Design the driven half of a toy's slip clutch, which passes up to about 0.2 N m to a 3 mm hexagon steel shaft (h9). Measure along the shaft from the plane where the drive gear's pocketed face rests.

The nylon gear is 4 mm thick with a 5.5 mm bore. Its six pockets are 0.65 mm deep and 1.5 mm wide at the floor, between radii of 5.65 and 8.55 mm, with 35 degree flanks. Beyond it, a ring with a 5.6 mm bore and a spring push it home with 16 N, rising to 20 N as it slips. Two eccentrics seat against the bush, at +10.2 and -11.0 mm. Each has a key 1.2 mm wide and 1.2 mm long, 1.9 to 2.7 mm from the axis; the keys point opposite ways, each square to a flat of the hexagon, and set the timing. A pinion passes 10.1 mm from the axis. Behind -2.3 mm a wheel comes within 4.5 mm. The need is 200,000 a year.

One acetal moulding does three jobs: it takes the torque, guides the gear and spaces the eccentrics. It slides well under nylon and needs no machining.

The flange is 17.6 mm across, so it carries the dogs and still passes the pinion. It is 1.6 mm thick and ends 0.7 mm short of the wheel. Behind it the hub drops to 6.6 mm to go past that wheel. Six dogs, 0.6 mm high, share 0.2/0.0071 = 28 N, under 5 N each.

In front, a 5.4 mm sleeve guides gear, ring and spring. The total length of 21.2 mm sets the gap between the eccentrics, and the sleeve's 10.2 mm the spring's fitted length. The hexagon hole is 2.91 mm across flats and grips only the middle 9 mm or so; beyond that the bore opens to 3.6 mm, which eases pressing. A notch in each end takes its key, so the eccentrics seat in one position only.

The part in CadQuery (millimetres):

```python
"""Clutch bush. Its flange carries the dogs and its sleeve the gear. Both eccentrics are pressed home on its ends, which sets the spring's length and the shaft's end float."""

import math
import cadquery as cq

DRAFT = 1.5
LEAST_DRAFT = 0.55
OUTPUT_THICK = 4
HEX = 3
HEX_GRIP = 0.09
ECCENTRIC_X = 10.6
HUB_KEY = 1.2
CLUTCH_X, DOGS, DOG_HIGH, DOG_SLOPE, DOG_REACH = 0.4, 6, 0.6, 35, (5.8, 8.4)  # CLUTCH_X: how far the dogs' foot stands from midway between the eccentrics, toward +Z
SLEEVE_D = 5.4
BUSH_FLANGE = 1.6


def shaft_hole(face, end):
    """The hexagon hole that is pressed on the crankshaft, with a funnel at one face."""
    flats = HEX - HEX_GRIP
    corners = 1 / math.cos(math.radians(30))
    hole = cq.Workplane("XY", origin=(0, 0, end)).polygon(6, flats * corners).extrude(face + 1 - end)
    funnel = (
        cq.Workplane("XY", origin=(0, 0, face - 0.6))
        .polygon(6, (flats - 0.1) * corners)
        .workplane(offset=0.7)
        .polygon(6, (flats - 0.1 + 2 * 0.7 * math.tan(math.radians(30))) * corners)
        .loft(ruled=True)
    )
    return hole.union(funnel)


def dogs():
    """The clutch's teeth. Their sloping flanks push the output gear aside, against 16 to 20 N of spring, at about 0.2 N m."""
    top, (inner, outer) = 0.7, DOG_REACH
    root = top + (DOG_HIGH + 0.1) / math.tan(math.radians(DOG_SLOPE))
    tooth = (
        cq.Workplane("YZ", origin=(inner, 0, 0))
        .polyline([(-root, -0.1), (root, -0.1), (top, DOG_HIGH), (-top, DOG_HIGH)])
        .close()
        .extrude(outer - inner)
    )
    return [tooth.rotate((0, 0, 0), (0, 0, 1), 360 * k / DOGS) for k in range(DOGS)]


right, left, seat = ECCENTRIC_X - CLUTCH_X, -ECCENTRIC_X - CLUTCH_X, OUTPUT_THICK + 0.8
slope = math.tan(math.radians(LEAST_DRAFT))
flange_r = DOG_REACH[1] + 0.4

bush = (
    cq.Workplane("XZ")
    .polyline([
        (0, -seat),
        (1.8, -seat),
        (1.8 + (-seat - left) * slope, left),
        (3.3 - (-BUSH_FLANGE - left) * slope, left),
        (3.3, -BUSH_FLANGE),
        (flange_r, -BUSH_FLANGE),
        (flange_r, 0),
        (SLEEVE_D / 2, 0),
        (SLEEVE_D / 2 - right * slope, right),
        (1.8 + (right - seat) * slope, right),
        (1.8, seat),
        (0, seat),
    ])
    .close()
    .revolve(360, (0, 0, 0), (0, 1, 0))
)
for tooth in dogs():
    bush = bush.union(tooth)

bush = bush.cut(shaft_hole(seat, -seat - 1))

key = HUB_KEY / 2 + 0.1
deep = HUB_KEY + 1.2
grown = deep * math.tan(math.radians(DRAFT))
for way, end in ((1, right), (-1, left)):
    slot = (
        cq.Workplane("XY", origin=(0, way * 2, end - way * (HUB_KEY + 0.2)))
        .rect(2 * key, 4)
        .workplane(offset=way * deep)
        .rect(2 * (key + grown), 4 + 2 * grown)
        .loft(ruled=True)
    )
    bush = bush.cut(slot)

result = bush
```
